Under the deck of a tilting cradle, two cross ribs tie the side plates together and stiffen the deck, which carries a turntable.

Datum: the deck's underside at mid-width.
- Side plates: inner faces 460 apart, 149 deep.
- The turntable loads the deck with up to 34 kN and a tipping moment of 15 kN m, shared by deck, sides and ribs.
- A gearmotor lies across the ribs' planes, its axis 135 to one side and 115 down. At one rib it is 100 across; the other stands 71 mm behind its fan. It is fitted from below.
- At the casing's rib, two M16 threads for the turntable come through the deck, 139 to each side of the middle. Their edges lie 3 mm from the rib's face toward the motor.
- On the other side of the middle from the gearmotor's axis, two cable clips are screwed on with M5, 137 down, at 41 and 118 from the middle.
- The ribs may not hang below the side plates, though the gearmotor does.
- Both ribs should be the same piece. Yearly: 240.

The rib fills the box between the side plates, 460 x 149, so that it can be welded along the deck and both sides. That makes it a diaphragm which keeps the cradle from racking. It is 15 mm S355, laser-cut. At the casing's rib, the fillet under the deck on the face toward the motor must leave out 40 mm at each of the two M16 threads, or it would run into them; the other face is welded right through.

A closed hole for the gearmotor isn't possible: the casing reaches 165 down, 16 mm below the rib's edge, and it couldn't be fitted from below. I give the rib an arch, open at the bottom: 120 wide, with a round crown on the motor's axis. This leaves 10 mm round the 100 mm casing. Above the crown 55 mm of rib remain under the deck, and the deck works with them as a flange.

The second rib needs no room for the casing, but there the same arch lets air through to the motor's fan. Two holes tapped M5 take the cable clips; on one of the two ribs they stay empty.

The model, in CadQuery:

```python
"""Cradle rib. The origin lies at mid-width, 44 below the deck's underside; y points up to the deck."""

from math import cos, radians, sin
import cadquery as cq

CRADLE_W = 490
DECK_Z = 69
DECK_T = 25
SIDE_T = 15
UNDER_Z = DECK_Z - DECK_T
SIDE_BOTTOM = -105  # lower edge of the side plates
SIDE_H = UNDER_Z - SIDE_BOTTOM
RIB_ARCH = 60
TURN_WORM = 135
CASE_FACE = 90
DRIVE_PAD_T = 25
TURN_CASE_Z = UNDER_Z - DRIVE_PAD_T - CASE_FACE
MOTOR_CABLE = 12
EARTH_CABLE = 20
# cable, x, y, turn: where the cable lies on its plate
RIB_CLIPS = [(MOTOR_CABLE, -55, SIDE_BOTTOM + 12, 0), (EARTH_CABLE, -100, SIDE_BOTTOM + 12, 180)]


def spoke(r, angle):
    return cq.Vector(r * cos(radians(angle)), r * sin(radians(angle)))


def clip_screw(clip):
    cable, x, y, turn = clip
    return (cq.Vector(x, y) + spoke(cable / 2 + 8, turn)).toTuple()[:2]


RIB_SCREWS = [(-x, y) for x, y in map(clip_screw, RIB_CLIPS)]

rib = (
    cq.Workplane("XY")
    .moveTo(0, UNDER_Z - SIDE_H / 2)
    .rect(CRADLE_W - 2 * SIDE_T, SIDE_H)
    .extrude(SIDE_T)
    .faces(">Z")
    .workplane(origin=(0, 0, 0))
    .pushPoints([(-TURN_WORM, TURN_CASE_Z - SIDE_H / 2)])
    .slot2D(SIDE_H + 2 * RIB_ARCH, 2 * RIB_ARCH, 90)  # arch over the gearmotor
    .cutThruAll()
    .faces(">Z")
    .workplane(origin=(0, 0, 0))
    .pushPoints(RIB_SCREWS)
    .hole(5)
)

result = rib
```
